The base of a wheeled robot is a six-sided box, and at each corner a post ties the 8 mm deck to a 3 mm floor plate 70 mm below it and backs two 2 mm side panels that meet at 120 degrees. Measured from the corner of the panels' inner faces, with x along the longer panel and y inward, an M5 screw comes through each plate at x 14, y 12, and M4 screws come through the panels 18 mm above and below mid-height, 37 mm along the longer panel and 17 mm along the shorter one, where a socket's nuts begin at 27.2 mm. The longer panel lies to the left at three corners and to the right at the others; six posts carry about 5 kg of floor plate, and knocks at walking pace, and 180 are needed a year.

Six corners in two hands could mean two parts. I place every hole symmetrically about mid-height, so the same post turned upside down serves the other hand.

It is milled from a 6061 block, 70 mm high, with the cross holes drilled in a jig. The long leg runs 48 mm, past the screws at 37, and the short one 27 mm, just clear of the socket. An L with 14 mm legs would leave the M5 axis only 2 mm from its inner face, and the thread would break out. So the inside is one straight slope from leg to leg, which fills that corner and is also quicker to mill than an inner angle.

The M5 threads are 12 mm deep at both ends, and the M4 threads 9 mm. At 5 kg over six posts the load is trivial; thread depth and stiff panel edges set the size.

The model, in FreeCAD:

```python
"""Corner post. Its origin is the corner; x runs along the long side."""

import math
import FreeCAD as App
import Part
from FreeCAD import Vector

PITCH = {2: 0.4, 2.5: 0.45, 3: 0.5, 4: 0.7, 5: 0.8, 6: 1, 8: 1.25}
Y = Vector(0, 1, 0)
Z = Vector(0, 0, 1)


def sin(degrees):
    return math.sin(math.radians(degrees))


def cos(degrees):
    return math.cos(math.radians(degrees))


def facing(origin, way):
    """A spot: a place whose z points along way. A screw's head lies on its +z side."""
    return origin, way / way.Length


def grid(xs, ys, zs, way):
    return [facing(Vector(x, y, z), way) for x in xs for y in ys for z in zs]


def both(size):
    return (-size, size)


def post(d, z0, z1, spot):
    origin, way = spot
    return Part.makeCylinder(d / 2, abs(z1 - z0), origin + way * min(z0, z1), way)


def posts(spots, d, z0, z1):
    return [post(d, z0, z1, spot) for spot in spots]


def tap(shape, spots, size, depth, through=False):
    """Tapped holes under the spots; a blind one is drilled two pitches deeper."""
    shape = shape.cut(posts(spots, size, -depth, 0.5))
    if not through:
        shape = shape.cut(posts(spots, round(size - PITCH[size], 1), -depth - 2 * PITCH[size], 0))
    return shape


BAND_Z = (86, 167)
DECK, BELLY = 8, 3
POST_Z = (BAND_Z[0] + BELLY, BAND_Z[1] - DECK)
POST_SCREWS = (37, 17, 18)  # from the corner on a long side and on a short one; above and below the middle
POST_AXIS = (14, 12)
POST_MID = sum(POST_Z) / 2
POST_HALF = POST_Z[1] - POST_MID

on_long, on_short, apart = POST_SCREWS
along, inward = Vector(cos(120), sin(120), 0), Vector(cos(30), sin(30), 0)

corners = [Vector(0, 0, 0), Vector(48, 0, 0), Vector(48, 14, 0), along * 27 + inward * 14, along * 27]
profile = Part.Face(Part.makePolygon(corners + corners[:1]))
profile.translate(Z * -POST_HALF)
corner = profile.extrude(Z * (2 * POST_HALF))
corner = corner.makeFillet(2, [e for e in corner.Edges if e.BoundBox.ZLength > POST_HALF])

corner = tap(corner, [facing(Vector(*POST_AXIS, z), Z * z) for z in both(POST_HALF)], 5, 12)
corner = tap(corner, grid([on_long], [0], both(apart), -Y) + [facing(along * on_short + Z * z, -inward) for z in both(apart)], 4, 9)

result = corner
Part.show(result)
```
